A flat bin on a machine's rear wall holds at least 40 kg of plastic pellets (0.65 kg/L) while hot air dries them, and this part is its rear face and sides. From the outlet's axis at the bin's foot, a separate back plate stands 83.5 mm toward the machine; from 57 mm height down it slopes to 20 mm from the axis, and the outlet ring below has a 32 mm bore. Stay within 40 mm to the rear of the axis, 440 mm to each side and 1100 mm of height; a cleaning door, with a gasket 202 x 221 mm inside, seats on the rear face, centred 190 mm to the right and 481 mm up, and two stays tie face and back at 537 and 997 mm. Sixty are made a year.

Damp pellets and hot air would rust mild steel wherever the paint wears through, so I use 1.5 mm stainless 304. One folded sheet gives the rear face, both sides and both slopes of the funnel, and the separate back plate closes it by welding.

It is 800 mm wide and 1077 mm high, with its face 23 mm behind the outlet's axis, so 105 mm is clear inside. The straight part holds 62 L and the funnel nearly 15, together about 49 kg.

The funnel narrows from 800 to 44 mm over 339 mm, so its sides stand 42 degrees from level, steep enough for hard, smooth pellets to slide. The sides cannot fold round the two knees in one piece. They are slit there, and the slits are welded shut. With the straight sides ending 2 mm above the knees and the slopes 1.5 mm below, the slits would stand 2.7 mm open inside and 3.9 mm outside, too wide for a clean weld in 1.5 mm sheet. So the straight sides reach down to the knees and the slopes end 1 mm below them, which leaves 0.6 mm inside and 1.5 mm outside. At the folded corners the slits widen to 1.4 mm inside, still less than the sheet's thickness. The cleaning opening is 200 x 219 mm with rounded corners, just inside the gasket, and lies above the funnel where the face is full width.

The model, in FreeCAD:

```python
"""Bin shell, in the machine's coordinates: the outlet's axis at the bin's foot is at x 935, y -890, z 563.
The rear is +x, and the right, as seen from the machine's front, is -y."""

import math
import FreeCAD as App
import Part
from FreeCAD import Vector

T = 1.5
BODY = 850
BIN_X, BIN_Y, BIN_W, BIN_Z, OUTLET_X, OUTLET_W = 958, -890, 800, (563, 902, 1640), 935, 44
BIN_KNEE, CLEAN_Y, CLEAN_Z = 620, (-1200, -960), (915, 1174)
REAR = Vector(1, 0, 0)
PM = (1, -1)
R = 2 * T  # the bends' outer radius


def panel(points, inward):
    """A flat panel, from the outline of its outer face."""
    return Part.Face(Part.makePolygon(points + points[:1])).extrude(inward * T)


def bend(a, b, inward):
    """The quarter bend between the back and a side, along the sharp outer edge a-b."""
    center = a + (inward - REAR) * R
    middle = (REAR - inward).normalize()
    outer = [center + d * R for d in (REAR, middle, -inward)]
    inner = [center + d * (R - T) for d in (-inward, middle, REAR)]
    profile = Part.Wire([
        Part.Arc(*outer).toShape(),
        Part.makeLine(outer[2], inner[0]),
        Part.Arc(*inner).toShape(),
        Part.makeLine(inner[2], outer[0]),
    ])
    return Part.Face(profile).extrude(b - a)


OUTLET_BACK = OUTLET_X - OUTLET_W / 2
CLEAN_SIZE = (CLEAN_Y[1] - CLEAN_Y[0], CLEAN_Z[1] - CLEAN_Z[0])


def funnel_y(z):
    """Half the bin's width at this height."""
    return OUTLET_W / 2 + (BIN_W - OUTLET_W) / 2 * (z - BIN_Z[0]) / (BIN_Z[1] - BIN_Z[0])


def point(s, x, z):
    return Vector(x, BIN_Y + s * funnel_y(min(z, knee)), z)


low, knee, top = BIN_Z
back = BODY + T
run, rise = (BIN_W - OUTLET_W) / 2, knee - low
slope = math.hypot(run, rise)

# the back's flat part, between the bends
flat_foot = OUTLET_W / 2 - R * slope / rise
flat_top = BIN_W / 2 - R
flat_knee = low + (flat_top - flat_foot) * rise / run
shell = panel([Vector(BIN_X, BIN_Y + y, z) for y, z in (
    (flat_foot, low), (flat_top, flat_knee), (flat_top, top),
    (-flat_top, top), (-flat_top, flat_knee), (-flat_foot, low))], -REAR)

sides = []
for s in PM:
    # down to the knees, so that the slits are narrow enough to weld
    inward = Vector(0, -s, 0)
    sides.append(panel([point(s, BIN_X - R, knee), point(s, BIN_X - R, top),
                        point(s, back, top), point(s, back, knee)], inward))
    sides.append(bend(point(s, BIN_X, flat_knee), point(s, BIN_X, top), inward))

    # the funnel's side
    inward = Vector(0, -s * rise / slope, run / slope)
    sides.append(panel([point(s, BIN_X - R, low), point(s, BIN_X - R, knee - 1),
                        point(s, back, knee - 1), point(s, back, BIN_KNEE + 1.7),
                        point(s, OUTLET_BACK + T, low + 1.7), point(s, OUTLET_BACK + T, low)], inward))
    sides.append(bend(point(s, BIN_X, low), point(s, BIN_X, knee - 1), inward))

shell = shell.fuse(sides).removeSplitter()

# the cleaning door's opening
opening = Part.makeBox(2, CLEAN_SIZE[0] - 40, CLEAN_SIZE[1] - 40,
                       Vector(BIN_X - 2, CLEAN_Y[0] + 20, CLEAN_Z[0] + 20))
opening = opening.makeFillet(10, [e for e in opening.Edges if e.Length < 3])

result = shell.cut(opening)
Part.show(result)
```
